Inside the head of a small paint spray gun, this nut holds a soft packing against a 2.5 mm needle that slides 3 mm through it, and it must be able to follow the packing as it wears. Measured forward from the packing's 3 mm front face, behind which the packing widens at 45° to 5 mm, the body's M6 x 0.75 thread starts at 0.4 mm and opens into a 6.2 mm paint chamber at 5.2 mm; a 5.25 mm hole runs from the thread to 0.8 mm behind the face, followed by the packing's own 5.0 mm bore. A spring behind the packing pushes it forward with 11 N, paint enters the chamber through a 4 mm hole from 5.6 mm onward, which must stay nearly clear, adjustment is made from the front with the needle in place, and 30,000 are needed a year for use in paint and thinners.

The nut works wet, inside the paint chamber, so it has no head: anything wider than the thread would block the chamber and stop it going further in. It is turned from brass C360, which cuts a clean fine thread and bears thinners.

The M6 x 0.75 thread is 5 mm long. Ahead of it a 4.9 mm nose, 1.8 mm long, can follow the packing into its 5.0 mm bore, and the thread has 0.8 mm left to advance. The nose ends in a 90° hollow cone, 4.2 mm at the mouth, which matches the packing's 45° flank and turns the 11 N push into a squeeze on the needle.

The 2.8 mm bore clears the needle by 0.15 mm all round, so only the packing touches it. A slot 1 mm wide and 1.2 mm deep across the outer end takes a hollow key that passes over the needle.

The model, in OpenSCAD:

```openscad
// Packing nut: z = 0 is its slotted outer end, and z runs back towards the
// packing, whose front face lies at z = 6.2 as fitted.

$fn = 96;

M6F = [6, 0.75];
NEEDLE_WAY_D = 2.8;
PACKING_NUT_L = 6.8;
PACKING_NUT_NOSE = [4.9, 1.8];
SLOT_W = 1;
SLOT_DEPTH = 1.2;
PACKING_CONE = [1.5, 2.1];
CHAMFER = 0.55;

PACKING_THREAD_L = PACKING_NUT_L - PACKING_NUT_NOSE[1];

module nut() {
    thread_r = M6F[0] / 2;
    nose_r = PACKING_NUT_NOSE[0] / 2;
    way_r = NEEDLE_WAY_D / 2;
    cone_r = PACKING_CONE[1];

    difference() {
        rotate_extrude()
            polygon([
                [way_r, 0],
                [thread_r - CHAMFER, 0],
                [thread_r, CHAMFER],
                [thread_r, PACKING_THREAD_L - CHAMFER],
                [nose_r, PACKING_THREAD_L],
                [nose_r, PACKING_NUT_L],
                [cone_r, PACKING_NUT_L],
                [way_r, PACKING_NUT_L - (cone_r - way_r)]
            ]);
        cube([SLOT_W, 2 * M6F[0], 2 * SLOT_DEPTH], center = true);
    }
}

nut();
```
